This link joins a welding robot's roll joint to its wrist and houses the two wrist motors. The torch cable runs free along its axis. The datum is the roll axis x, with y left and z up.

- Roll reducer: 150 mm disc seated at x 256, twelve M5 on a 136 mm circle from 15°. Peak torque 216 N m. A guard tube's 66 mm flange is screwed onto the disc and stands 6 mm into this link, screw heads included.
- Wrist reducer: on a cross axis at x 660, seat at y -106, pilot 56 mm, eight M4 on a 76 mm circle from 22.5°.
- Motors across the arm at x 396 and 324, z 76; plate seats at y -100 and -113, M4 threads 37 mm above and below.
- Their belts run to the wrist axis at y -122.5 and -135, under a cover.
- Torch conduit, 42 mm, starts at x 304 on the axis; four M4 on a 72 mm circle hold its clamps. A 46 mm bush sits behind.
- Four 5 mm leads pass from the roll joint to a plug block by the motors.
- Zero marks to line up with: a 6 mm slot at z 46 in a face at y 92 on the link behind, and a 6 mm notch in the wrist, from 53.5 mm above its axis outward.
- Wrist and payload: 12 kg, centred up to 200 mm in front of the wrist axis.
- Spatter; 400 a year.

The cable owns the axis, so the structure has to go round it. A collar bolts to the roll reducer, and from its right side a flat beam runs forward between y -80 and -122, well clear of the 42 mm conduit. The motors lie across the arm in a housing above the cable, and their belts run along the beam's open side.

Such a form is a casting. A356, sand-cast with cores and aged to T6, keeps the weight on the joints behind it low. Twelve kilograms about 0.55 m beyond the collar bend it by only 65 N m, so the 8 mm walls come from stiffness and from the foundry.

The belt side is one milled face for the cover, with ledges for the motor plates. The plate seat of the motor at x 396 runs near the outside, so its corners are rounded to 20 mm: with 9 mm, as on the other seat, the upper front corner would leave only 1.7 mm of wall, which the scatter of a sand casting can use up. The wider corners leave 4.3 mm and still clear the plate. A hood inside the collar carries the conduit's clamp threads and shields the leads' way from spatter. The nose is bored for the wrist reducer. Slots and notches mark the zeros of both joints.

The model, in build123d:

```python
"""Forearm."""

import math
from collections import namedtuple
from functools import cache
from build123d import *

Facing = namedtuple("Facing", "name axis box start end")
Pocket = namedtuple("Pocket", "name axis box r start end")
Slot = namedtuple("Slot", "name axis spots d start end")  # from one spot to the other
Bore = namedtuple("Bore", "name axis spots d start end cored lead play bevel", defaults=(0, None, 0, None))
Drill = namedtuple("Drill", "name axis spots d start end")
Ream = namedtuple("Ream", "name axis spots d start end")
Sink = namedtuple("Sink", "name axis spots d start end")
Tap = namedtuple("Tap", "name axis spots d start end through pitch", defaults=(False, None))
Wave = namedtuple("Wave", "out thick out_spots body length circle count screw pilot nose hub end in_circle in_screw bore")
Belt = namedtuple("Belt", "small large teeth")


def polar(r, angle, centre=(0, 0)):
    return centre[0] + r * math.cos(math.radians(angle)), centre[1] + r * math.sin(math.radians(angle))


def ring(circle, count, first=0, centre=(0, 0)):
    return [polar(circle / 2, first + 360 * k / count, centre) for k in range(count)]


def corners(u0, u1, v0, v1, r):
    """A rounded rectangle, as the circles that an outline runs round."""
    return [(u0 + r, v0 + r, r), (u1 - r, v0 + r, r), (u1 - r, v1 - r, r), (u0 + r, v1 - r, r)]


def rim(circles, inset, *places):
    """Spots inside an outline's edge; a place is the number of a circle and an angle on it."""
    return [polar(circles[k][2] - inset, angle, circles[k]) for k, angle in places]


def pitch_radius(teeth):
    return teeth * BELT_PITCH / (2 * math.pi)


def span(belt):
    """The distance between the pulleys of an endless belt."""
    b = BELT_PITCH * (belt.teeth - (belt.small + belt.large) / 2)
    return (b + math.sqrt(b * b - 8 * (pitch_radius(belt.large) - pitch_radius(belt.small)) ** 2)) / 4


FOREARM_L = 660
CENTRE = [(0, 0)]
STOCK = 3
DRAFT, LEAST_DRAFT = 1.5, 1.1
LEAD = 0.5
MILLED = 0.06  # play in a seat that is finished with an end mill, not bored
PITCH = {3: 0.5, 4: 0.7, 5: 0.8, 6: 1, 8: 1.25, 10: 1.5, 12: 1.75, 16: 2}
CLEAR = {3: 3.4, 4: 4.5, 5: 5.5, 6: 6.6, 8: 9, 10: 11, 16: 17.5}
J4_UNIT = Wave(150, 12, ring(136, 12, 15), 120, 69, 106, 8, 6, 92, 6, 82, 83, 72, 4, 46)
J5_UNIT = Wave(100, 10, [polar(43, 90 + 22.5 * k) for k in range(9)], 90, 28, 76, 8, 4, 56, 4, 36, 38, 28.5, 3, 21)
BELT_PITCH = 5
J5_BELT = Belt(16, 32, 134)
J6_BELT = Belt(16, 48, 170)
PLATE_EAR = 37
J4_FACE = 256
CABLE_BORE = 46
HALF_CLAMP_R = 36
HALF_CLAMP_SPREAD = 18


def half_clamp_spots(*turns):
    return [polar(HALF_CLAMP_R, turn + way * HALF_CLAMP_SPREAD) for turn in turns for way in (-1, 1)]


MARK_Z, MARK_Y, MARK_L = 46, 92, 20  # the lugs whose slots line up at J4's zero
GUARD_FLANGE = 66
WRIST = (FOREARM_L, 0)
ROOT_BACK, ROOT_FLANGE, ROOT_FRONT, ROOT_D, COLLAR_BORE = J4_FACE - 3, 278, 312, 176, 116
BEAM_INNER = -80
BEAM_FACE = -122
BEAM_WALL = 8
BEAM = [(268, -44, 14), (288, -37, 21), (410, -112, -104), (*WRIST, 57), (556, 19, 60), (508, 188, -100), (410, 86, 40), (296, 102, 24),
        (268, 72, 14)]
MOTOR_Z, MOTOR_CASE_Y = 76, 48
J5_MOTOR, J6_MOTOR = [(FOREARM_L - math.sqrt(span(belt) ** 2 - MOTOR_Z ** 2), MOTOR_Z) for belt in (J5_BELT, J6_BELT)]
J5_MOTOR_Y = -100
J6_MOTOR_Y = -113
MOTOR_CASE, MOTOR_ROOM = corners(279, 444, MOTOR_Z - 42, MOTOR_Z + 42, 20), corners(288, 433, MOTOR_Z - 32, MOTOR_Z + 32, 8)
SHELF = [(296, -46, 9), (368, -8, 6), (300, -32, 9)]
BEAM_RECESS = [(490, 6, 7), (566, -12, 7), (552, 46, 7)]
HOOD_BACK, HOOD_X, HOOD_TURNS = 296, 304, (-28, 152)  # the clamp is turned so that a key passes between shelf and motor housing
HOOD_TAPS = Tap("conduit clamp screws", "x", half_clamp_spots(*HOOD_TURNS), 4, HOOD_X, HOOD_BACK - 2)
HOOD = [(0, 0, 32), *[(*spot, 7) for spot in HOOD_TAPS.spots[:2]], (2, 40, 24), (-52, 40, 24), (-52, 4, 26)]
LEAD_WAY = (ROOT_FLANGE, HOOD_BACK, -14, 14)
WRIST_PLUGS = (338, 380, 0, 22)
J5_FACE = -78
J5_MARK = (-3, 3, 53.5, 66)  # the notches in nose and wrist that line up at J5's zero
J5_WEB = J5_FACE - J5_UNIT.length
J4_OUTPUT_TAPS = Tap("J4 output screws", "x", J4_UNIT.out_spots, 5, J4_FACE, J4_FACE + 15)
J5_UNIT_HOLES = Drill("J5 housing screws", "y", ring(J5_UNIT.circle, J5_UNIT.count, 22.5, WRIST), CLEAR[4], J5_WEB, J5_WEB - 6)
J5_PLATE_TAPS, J6_PLATE_TAPS = [Tap("motor plate screws", "y", ring(2 * PLATE_EAR, 2, 90, at), 4, y, y + 10)
                                for at, y in ((J5_MOTOR, J5_MOTOR_Y), (J6_MOTOR, J6_MOTOR_Y))]
WRIST_PLUG_TAPS = Tap("plug block screws", "y", [(WRIST_PLUGS[0] + 8, 11), (WRIST_PLUGS[1] - 8, 11)], 4, J5_MOTOR_Y, J5_MOTOR_Y + 12)
FOREARM_CLAMP_TAP = Tap("lead clamp", "y", [(316, -12)], 6, J5_MOTOR_Y, J5_MOTOR_Y + 12)
LEAD_BOSSES = WRIST_PLUG_TAPS.spots + FOREARM_CLAMP_TAP.spots
BEAM_COVER_TAPS = Tap("forearm cover screws", "y",
                      rim(BEAM, 7, (0, 225), (2, 280), (3, -95), (3, -20), (3, 45), (4, 80), (5, 66), (7, 160), (8, 230)), 4, BEAM_FACE, BEAM_FACE + 11)
FOREARM_CUTS = [
    Facing("cover face", "y", (ROOT_BACK - 7, FOREARM_L + 60, -62, 130), BEAM_FACE - STOCK, BEAM_FACE),
    # the J5 motor's seat has wider corners, which leave 4.3 of wall at its upper front
    *[Pocket("motor plate seat", "y", (x - 35, x + 35, z - 45, z + 45), r, BEAM_FACE, y)
      for (x, z), y, r in ((J5_MOTOR, J5_MOTOR_Y, 20), (J6_MOTOR, J6_MOTOR_Y, 9))],
    Bore("J5 screw face", "y", [WRIST], 85, J5_WEB - 6 - STOCK, J5_WEB - 6),
    Bore("seats of plug block and clamp", "y", LEAD_BOSSES, 18, J5_MOTOR_Y - STOCK, J5_MOTOR_Y),
    J6_PLATE_TAPS,
    BEAM_COVER_TAPS,
    Bore("face of the nose", "y", [WRIST], 170, BEAM_INNER + STOCK, BEAM_INNER, 84),
    Bore("room for the J5 unit", "y", [WRIST], J5_UNIT.out + 3, BEAM_INNER, J5_WEB),
    Bore("J5 housing seat", "y", [WRIST], J5_UNIT.pilot, J5_WEB, J5_WEB - 7, 0, J5_WEB),
    J5_UNIT_HOLES,
    Pocket("J5 zero notch", "y", (FOREARM_L + J5_MARK[0], FOREARM_L + J5_MARK[1], *J5_MARK[2:]), 2.5, BEAM_INNER + 1, BEAM_INNER - 8),
    Pocket("zero slot", "y", (ROOT_BACK - 12, ROOT_BACK + 13, MARK_Z - 3, MARK_Z + 3), 2.5, MARK_Y, MARK_Y - 4),
    Facing("root face", "x", (BEAM_FACE - 3, MARK_Y + 1, -90, 130), ROOT_BACK - 6, ROOT_BACK),
    Bore("J4 output seat", "x", CENTRE, J4_UNIT.out, ROOT_BACK, J4_FACE, 0, ROOT_BACK, MILLED),
    Bore("room for the guard tube's flange", "x", CENTRE, GUARD_FLANGE + 4, J4_FACE, J4_FACE + 8),
    Bore("room for the leads", "x", CENTRE, 52, J4_FACE + 8, HOOD_BACK),
    Bore("tube bush seat", "x", CENTRE, CABLE_BORE, HOOD_BACK, HOOD_X + 1, 0, HOOD_BACK),
    J4_OUTPUT_TAPS,
]
FOREARM_JIG = [J5_PLATE_TAPS, WRIST_PLUG_TAPS, FOREARM_CLAMP_TAP, HOOD_TAPS]
SUB = Mode.SUBTRACT


def point(axis, spot, level):
    u, v = spot[:2]
    return Vector({"x": (level, u, v), "y": (u, level, v), "z": (u, v, level)}[axis])


def plane(axis, level):
    """The sketch plane across an axis, whose coordinates are those of a spot."""
    return {"x": Plane.YZ.offset(level), "y": Plane.XZ.offset(-level), "z": Plane.XY.offset(level)}[axis]


def at(axis, spot, level, way=1, turn=0):
    """A place whose z points along the axis (way 1) or against it, with its x at the angle turn among the spots."""
    return Plane(point(axis, spot, level), point(axis, polar(1, turn), 0), point(axis, (0, 0), way)).location


def sign(value):
    return 1 if value > 0 else -1


def tangents(circles, inset=0):
    """For a line drawn anticlockwise round circles (u, v, r; r negative in a hollow): where it meets, passes and leaves each."""
    circles = [(u, v, r - inset if r else 0) for u, v, r in circles]
    ways = [math.degrees(math.atan2(b[1] - a[1], b[0] - a[0]) - math.asin((b[2] - a[2]) / math.dist(a[:2], b[:2]))) - 90
            for a, b in zip(circles, circles[1:] + circles[:1])]
    out = []
    for c, first, last in zip(circles, ways[-1:] + ways, ways):
        sweep = (last - first) % 360 if c[2] >= 0 else -((first - last) % 360)
        out.append([polar(c[2], first + sweep * k / 2, c) for k in range(3)])
    return out


def outline(circles, inset=0):
    arcs, edges = tangents(circles, inset), []
    for arc, after in zip(arcs, arcs[1:] + arcs[:1]):
        if math.dist(arc[0], arc[2]) > 1e-6:
            edges.append(Edge.make_three_point_arc(*arc))
        edges.append(Edge.make_line(arc[2], after[0]))
    return Face(Wire(edges))


def prism(axis, shape, start, end, draft=0, edge=0, inset=0):
    """An outline (or the circles of one) drawn along an axis; it narrows toward its end, whose edge is rounded."""
    face, height = shape if isinstance(shape, Face) else outline(shape, inset), abs(end - start)
    solid = Solid.extrude_taper(face, (0, 0, height), draft) if draft else Solid.extrude(face, (0, 0, height))
    if edge:
        solid = solid.fillet(edge, solid.faces().sort_by(Axis.Z)[-1].edges())
    if (end > start) == (axis == "y"):
        solid = solid.mirror(Plane.XY)
    return solid.moved(plane(axis, start).location)


def block(x0, x1, y0, y1, z0, z1):
    return Solid.make_box(abs(x1 - x0), abs(y1 - y0), abs(z1 - z0), Plane((min(x0, x1), min(y0, y1), min(z0, z1))))


def polygon(points):
    return Face(Wire.make_polygon(points))


def turned(profile, axis="z", spot=(0, 0)):
    """A closed profile of (diameter, level) revolved about an axis through a spot."""
    return Solid.revolve(polygon([(d / 2, 0, z) for d, z in profile]), 360, Axis.Z).moved(at(axis, spot, 0))


def rod(axis, spot, d, start, end, draft=0, edge=0):
    height = abs(end - start)
    solid = Solid.make_cone(d / 2, d / 2 - height * math.tan(math.radians(draft)), height) if draft else Solid.make_cylinder(d / 2, height)
    if edge:
        solid = solid.fillet(edge, solid.faces().sort_by(Axis.Z)[-1].edges())
    return solid.moved(at(axis, spot, start, sign(end - start), 37))


def blend(part, solid, radius):
    """Adds a solid to the part, with a fillet where they meet."""
    add(solid)
    fillet(part.edges(Select.NEW), radius)


def tap_drill(cut):
    return round(cut.d - (cut.pitch or PITCH[cut.d]) + 0.01, 1)


def ream_drill(cut):
    return round(cut.d - (0.2 if cut.d < 13 else 0.5), 1)


def drilled_past(cut):
    """How far the drill's full diameter goes past a blind thread or dowel seat."""
    return 1 if isinstance(cut, Ream) else 2.5 * (cut.pitch or PITCH[cut.d])


def cutters(cut):
    """The solids that a cut takes away."""
    way, depth = sign(cut.start - cut.end), abs(cut.start - cut.end)
    if isinstance(cut, Facing):
        u0, u1, v0, v1 = cut.box
        return [prism(cut.axis, polygon([(u0, v0), (u1, v0), (u1, v1), (u0, v1)]), cut.start + way, cut.end)]
    if isinstance(cut, Pocket):
        return [prism(cut.axis, corners(*cut.box, cut.r), cut.start + way * LEAD, cut.end)]
    if isinstance(cut, Slot):
        return [prism(cut.axis, [(*spot, cut.d / 2) for spot in cut.spots], cut.start + way * LEAD, cut.end)]
    side = [(cut.d, LEAD), (cut.d, -depth), (0, -depth)]
    if isinstance(cut, Bore) and cut.lead is not None:
        mouth, d, bevel = (cut.lead - cut.start) * way, cut.d + cut.play, cut.bevel or LEAD
        side = [(d + 2 * bevel, LEAD), (d + 2 * bevel, mouth), (d, mouth - bevel), (d, -depth), (0, -depth)]
    elif isinstance(cut, Sink):
        side = [(cut.d, 0), (cut.d - 2 * depth, -depth), (0, -depth)]
    elif isinstance(cut, Ream) or isinstance(cut, Tap) and not cut.through:
        core, floor = tap_drill(cut) if isinstance(cut, Tap) else ream_drill(cut), -depth - drilled_past(cut)
        side = [*side[:2], (core, -depth), (core, floor), (0, floor - 0.18 * core)]
    tool = turned([(0, side[0][1]), *side])
    return [tool.moved(at(cut.axis, spot, cut.start, way, 23)) for spot in cut.spots]


def machine(cuts):
    """Takes the cuts out of the part that is being built."""
    add([tool for cut in cuts for tool in cutters(cut)], mode=SUB)


def holes(axis, spots, d, start, end):
    add([rod(axis, spot, d, start, end) for spot in spots], mode=SUB)


def zero_lug(x0, x1, z):
    return prism("y", corners(x0, x1, z + MARK_Z - 8, z + MARK_Z + 8, 3), 60, MARK_Y, 2, 1)


@cache
def forearm_outside():
    parting = BEAM_FACE - STOCK
    root = [(0, 0, ROOT_D / 2), (parting, ROOT_D / 2 + 3, 0), (parting, -56, 0)]
    with BuildPart() as beam_and_case:
        add(prism("y", BEAM, parting, BEAM_INNER + 1, DRAFT, 5))
        blend(beam_and_case, prism("y", MOTOR_CASE, BEAM_INNER - 10, MOTOR_CASE_Y, 1.2, 14), 8)
    with BuildPart() as part:
        add(prism("x", root, ROOT_BACK - 10, ROOT_FRONT + 10) & prism("y", corners(ROOT_BACK - 2 * STOCK, ROOT_FRONT + 3, -150, 150, 8), parting, 99,
                LEAST_DRAFT))
        front = part.faces().sort_by(Axis.X)[-1]
        fillet([edge for edge in front.edges() if edge.center().Y > parting + 1], 8)
        add([beam_and_case.part, rod("y", WRIST, 110, BEAM_INNER - 8, BEAM_INNER + STOCK, 3), zero_lug(ROOT_BACK - 3, ROOT_BACK + MARK_L, 0)])
        add(prism("y", SHELF, BEAM_INNER - 10, -24, DRAFT, 4))
        add([prism("y", BEAM_RECESS, BEAM_INNER + 2, BEAM_INNER - 2, 20),
             rod("y", WRIST, J5_UNIT.out - 4, BEAM_INNER + STOCK + 1, J5_WEB + STOCK, 2)], mode=SUB)
    return part.part


@cache
def forearm_room():
    """What the core leaves free: belt room, motor housing, the collar round the hood, and the leads' way."""
    with BuildPart() as part:
        add(prism("y", BEAM, BEAM_FACE - 30, BEAM_INNER - BEAM_WALL, inset=BEAM_WALL))
        add(rod("y", WRIST, 120, J5_WEB - 6 - STOCK, 0), mode=SUB)
        for (x, z), y in ((J5_MOTOR, J5_MOTOR_Y), (J6_MOTOR, J6_MOTOR_Y)):  # ledges for the motor plates
            add(block(x - 36, x + 36, y - STOCK, 0, z - 47, z + 60), mode=SUB)
        add(prism("y", MOTOR_ROOM, BEAM_FACE, MOTOR_CASE_Y - 10, 0, 6))
        add(prism("y", corners(ROOT_FLANGE - 2, ROOT_FRONT - 8, -44, 22, 8), BEAM_FACE, -66, 0, 5))
        holes("y", BEAM_COVER_TAPS.spots, 13, BEAM_FACE - STOCK, BEAM_INNER - 1)
        for cut in (WRIST_PLUG_TAPS, FOREARM_CLAMP_TAP):
            holes("y", cut.spots, 2 * cut.d + 2, J5_MOTOR_Y - STOCK, BEAM_INNER - 1)
        add(rod("x", (0, 0), COLLAR_BORE, ROOT_FRONT + 4, ROOT_FLANGE, 0, 6) - prism("y", MOTOR_CASE, -99, 99, inset=1)
            - prism("x", HOOD, ROOT_FLANGE - 1, HOOD_X))
        add([rod("x", (0, 0), CABLE_BORE - 2 * STOCK, ROOT_FLANGE - 4, HOOD_X + 1), prism("y", corners(*LEAD_WAY, 6), -70, 0)])
    return part.part


with BuildPart() as part:
    add(forearm_outside())
    add(forearm_room(), mode=SUB)
    machine([*FOREARM_CUTS, *FOREARM_JIG])

result = part.part
```
